This middle segment of a folding spirit level (200,000 a year) has working edges 50 mm apart and, 48.75 mm either side of its centre, a pin on which a link swings 93° each way; the link is 24.4 mm high with 21.5 mm round ends, and 170 N holds it down 12.8 mm above the lower edge. Each pin has an 8 mm head knurled to 8.1 mm above the link, a 4.84 mm shank below, and a 9×1 mm washer 4.8 mm inside the lower edge, behind a 10×2 mm magnet; a neighbour folds flat against this segment about a pin 22.5 mm away. A 9×34 mm vial stands upright at the centre, read through flush covers 69.5×41.7×1.8 mm, whose corners are cut from (25.9, 20.85) to (34, 9), with a 2 mm bulge behind and 2.8 mm pegs on a 52×22 mm grid.

The edges must be true and the links must stand at one height. The frame is injection moulded in ABS, opening across its thickness; two side cores form the edges and pin bores, which so need no draft. At 22 mm thick it leaves 0.5 mm to a folded neighbour.

Each end is a fork with a 25.2 mm gap. Its end wall clears the link's round end by about 0.4 mm. The lugs are slotted into fins of about 2.5 mm, since solid lugs would sink, and a 13 mm boss ties them round the pin. A 19 mm pad on the lower lug, skimmed after moulding, sets the link's height.

The upper bore is 8 mm, so the knurl bites; the lower is 4.8 mm, tight on the shank. A 2.5 mm web and 4 mm rails join the forks. The vial's half-round bed is 9.3 mm wide, which leaves room to set it true in glue.

CAD program (CadQuery, mm):

```python
"""Plumb frame. Also the centre frame, where blank covers hide its empty window.

x runs along it, y up and z toward its front; the origin is at its centre, 25 mm above the lower edge.
"""

import cadquery as cq

PITCH, HEIGHT, THICK = 120, 50, 22
LINK_SPAN = 22.5  # just over one thickness, so that frames fold face to face
PIN_X = (PITCH - LINK_SPAN) / 2
DRAFT, EDGE_R, CORNER_R = 0.6, 0.5, 0.6
FORK_X, FORK_GAP = 37.5, 25.2
FIN_SLOT, FIN_SLOT_Y = 2.5, (16.25, 21.25)
MID_FIN_Y = sum(FIN_SLOT_Y) / 2
BAY = (70.4, 42, 52, 34.2, 9)  # the cover's bay: length, height, straight top, x and y of the shoulder
CORNER_POCKET = [(29.2, 21), (35.2, 12.4), (35.2, 21)]
WINDOW_BORE, WALL = 26.4, 2
WEB, ROOT_R, BOSS_D = 2.5, 0.4, 13
BORE = 4.8  # for the pin's shank, in the lower lug
PAD_D = 19  # the lower lug's thrust pad, skimmed parallel to the measuring face
SOCKET_D, SOCKET_DEEP = 8.3, 3.2  # in the top face, leads the pin's knurl in
MAGNET_SEAT, WASHER_SEAT = (10.2, 2.2), (9.2, 4.8)  # in the bottom face, across and deep
GLUE, SEAT_END = 0.15, 0.5  # room round a vial to set it true, and at its ends
COVER_T = 1.8
DISH_DEEP = 2
PEG_GRID = (52, 22)
PEG_HOLE = 3.1
PEG_BOSS = 6
COVER_Z = THICK / 2 - COVER_T
TUBE_Z = COVER_Z - DISH_DEEP - 0.2  # the window's tube stops just short of the cover's bulge
LINK_H = 24.4
HEAD_D = 8
PLUMB = 90
VIAL_D = 9
VIAL_LONG = 34


def cut_corners(length, height, top, x, y):
    """The outline of the cover's bay: straight top and bottom, slanted corners, bowed ends."""
    return (
        cq.Workplane()
        .moveTo(x, y)
        .lineTo(top / 2, height / 2)
        .lineTo(-top / 2, height / 2)
        .lineTo(-x, y)
        .threePointArc((-length / 2, 0), (-x, -y))
        .lineTo(-top / 2, -height / 2)
        .lineTo(top / 2, -height / 2)
        .lineTo(x, -y)
        .threePointArc((length / 2, 0), (x, y))
        .close()
        .val()
    )


def vial_seat(angle):
    """The room for a vial: a half-round bed, open to the front."""
    length, width = VIAL_LONG + 2 * SEAT_END, VIAL_D + 2 * GLUE
    bed = (
        cq.Workplane("YZ", origin=(-length / 2, 0, 0))
        .moveTo(-width / 2, 0)
        .threePointArc((0, -width / 2), (width / 2, 0))
        .close()
        .extrude(length)
    )
    seat = cq.Workplane().rect(length, width).extrude(TUBE_Z, taper=-DRAFT).union(bed)
    return seat.rotate((0, 0, 0), (0, 0, 1), angle)


vial = PLUMB

forks = (-1, 1)
pins = [side * PIN_X for side in forks]
face = cq.Workplane(origin=(0, 0, THICK / 2))
front = cq.Workplane().box(2 * PITCH, 2 * HEIGHT, THICK, centered=(True, True, False))

# The front half of the bar
part = (
    cq.Workplane("XZ", origin=(0, HEIGHT / 2, 0))
    .slot2D(2 * PIN_X + THICK, THICK)
    .extrude(HEIGHT)
    .intersect(front)
)

# Forks: the link's gap, and two slots in each lug
gaps = (
    cq.Sketch()
    .push([(side * (FORK_X + THICK), 0) for side in forks])
    .rect(2 * THICK, FORK_GAP)
    .reset()
    .push([(side * (FORK_X + THICK), up * y) for side in forks for y in FIN_SLOT_Y for up in (-1, 1)])
    .rect(2 * THICK, FIN_SLOT)
    .reset()
    .vertices()
    .fillet(CORNER_R)
)
part = part.cut(face.placeSketch(gaps).extrude(-THICK / 2, taper=DRAFT))
part = (
    part.faces(">Z")
    .edges()
    .filter(lambda e: abs(abs(e.Center().x) - PIN_X) > 0.01)
    .fillet(EDGE_R)
)

# In each lug, a boss round the pin and a web back to the end wall
for y in (-MID_FIN_Y, MID_FIN_Y):
    part = part.union(
        cq.Workplane("XZ", origin=(0, y + 2 * FIN_SLOT, 0))
        .pushPoints([(x, 0) for x in pins])
        .circle(BOSS_D / 2)
        .extrude(4 * FIN_SLOT)
        .pushPoints([(side * (FORK_X + PIN_X - 1) / 2, 0) for side in forks])
        .rect(PIN_X - FORK_X + 1, WEB)
        .extrude(4 * FIN_SLOT)
    )

# The pad that the link stands on
part = part.union(
    cq.Workplane("XZ", origin=(0, -LINK_H / 2, 0))
    .pushPoints([(x, 0) for x in pins])
    .circle(PAD_D / 2)
    .extrude(FORK_GAP - LINK_H)
).intersect(front)

# The cover's bay and the pockets round it, down to the web
pockets = cq.Sketch().face(cut_corners(*BAY))
for side in (-1, 1):
    for up in (-1, 1):
        corner = cq.Workplane().polyline([(side * x, up * y) for x, y in CORNER_POCKET]).close()
        pockets = pockets.face(corner.val())
pockets = pockets.vertices().fillet(CORNER_R)
part = part.cut(face.placeSketch(pockets).extrude((WEB - THICK) / 2, taper=DRAFT))

# Bosses that the cover sits on
part = part.union(
    cq.Workplane(origin=(0, 0, WEB / 2))
    .rarray(*PEG_GRID, 2, 2)
    .circle(PEG_BOSS / 2)
    .extrude(COVER_Z - WEB / 2, taper=DRAFT)
)

# The window's tube
tube = (
    cq.Sketch()
    .circle(WINDOW_BORE / 2 + WALL)
    .rect(VIAL_LONG + 2 * WALL, VIAL_D + 2 * WALL)
    .clean()
    .vertices()
    .fillet(CORNER_R)
)
part = part.union(
    cq.Workplane(origin=(0, 0, TUBE_Z))
    .transformed(rotate=(0, 0, vial))
    .placeSketch(tube)
    .extrude(WEB / 2 - TUBE_Z, taper=-DRAFT)
)

# Root radii on the large pocket floors
part = (
    part.faces("|Z")
    .filter(lambda f: abs(f.Center().z - WEB / 2) < 0.01 and f.Area() > 100)
    .edges()
    .fillet(ROOT_R)
)

# Peg holes and window
part = part.cut(
    cq.Workplane(origin=(0, 0, COVER_Z))
    .rarray(*PEG_GRID, 2, 2)
    .circle(PEG_HOLE / 2)
    .extrude(-COVER_Z, taper=DRAFT)
)
part = part.cut(cq.Workplane().circle(WINDOW_BORE / 2).extrude(TUBE_Z, taper=-DRAFT))

# The back half, the pin's stepped bores in the upper and lower lugs, and the vial's seats
part = part.mirror("XY", union=True)
part = (
    part.copyWorkplane(cq.Workplane("ZX", origin=(0, HEIGHT / 2, 0)))
    .pushPoints([(0, x) for x in pins])
    .cboreHole(HEAD_D, SOCKET_D, SOCKET_DEEP, HEIGHT / 2)
)
for across, deep in (MAGNET_SEAT, WASHER_SEAT):
    part = (
        part.copyWorkplane(cq.Workplane("XZ", origin=(0, -HEIGHT / 2, 0)))
        .pushPoints([(x, 0) for x in pins])
        .cboreHole(BORE, across, deep, HEIGHT / 2)
    )
part = part.cut(vial_seat(vial))

result = part
```
